- Presses a swivelling pad onto a block plane's blade when its hand wheel is turned.
- Datum: top face of the pad, at the axis; heights run up from it. The blade lies 2.7 mm below.
- Pad: 1.5 mm thick with a 4.7 mm hole. It must spin freely but never fall off.
- Threaded bridge: M6 × 1 from height 4 to 14. Its lower face is at 2.5, with a 6.8 mm relief up to the thread. The screw enters from below.
- At least 1 mm of upward travel is needed to release the clamp.
- Hand wheel: underside at height 15.5, with a 4.5 mm reamed bore 5.5 mm deep.
- Torque 0.7 N m, thrust 615 N; must hold its setting without a lock.
- Yearly need: 20,000.

With a foot near one end and a reduced diameter at each end, this shape suits cold heading. It is C10C wire, headed, thread rolled, knurled on the stem and zinc plated.

The foot is 9 mm across, so it covers the pad's 4.7 mm hole with a broad ring. It is 1.3 mm thick, which leaves 1.2 mm of lift before it meets the bridge. The M6 thread above it ends in a shoulder at 15.5 mm that seats the wheel. A 4.6 mm stem, 5 mm long, presses into the 4.5 mm bore. The model shows it smooth, but it must be knurled, with the 4.6 mm measured over the crests: 0.1 mm of interference is over three times a heavy press fit for a smooth stem of this size.

Below the foot, a solid 4.5 mm shoulder is 1.7 mm long, 0.2 mm more than the pad's thickness. Only the hollow end beyond it, with a 0.4 mm wall, is flared to 5.8 mm. The flaring force can then spread the thin wall without swelling the shoulder much and gripping the pad. The flare ends 0.2 mm above the blade.

The model, in CadQuery:

```python
"""Clamp screw."""

import cadquery as cq

SHEET = 1.5
BLADE_T = 2.3
WHEEL_Z = 20.5
DISH_H = 1.2
FOOT_D, FOOT_T, TAIL_D, TAIL_BORE, FLARE_D, FLARE_H, SWIVEL_PLAY = 9, 1.3, 4.5, 3.7, 5.8, 0.8, 0.2
STEM_D = 4.6
STEM_L = 5
PAD_H = SHEET + DISH_H
SHOULDER, TAIL_L = WHEEL_Z - BLADE_T - PAD_H, SHEET + SWIVEL_PLAY
FLARE = [(r, -TAIL_L - h) for r, h in [(0, 0), (TAIL_BORE / 2, 0), (TAIL_BORE / 2 + 0.25, 0.5), (FLARE_D / 2 - 0.2, FLARE_H), (FLARE_D / 2, FLARE_H - 0.2), (TAIL_D / 2, 0)]]
CLAMP_SCREW = [(TAIL_D / 2, 0), (FOOT_D / 2, 0), (FOOT_D / 2, FOOT_T), (3, FOOT_T), (3, SHOULDER),
               (STEM_D / 2, SHOULDER), (STEM_D / 2, SHOULDER + STEM_L - 0.8), (STEM_D / 2 - 0.3, SHOULDER + STEM_L), (0, SHOULDER + STEM_L)]
profile = FLARE + CLAMP_SCREW

result = cq.Workplane("XZ").polyline(profile).close().revolve(360, (0, 0, 0), (0, 1, 0))
```
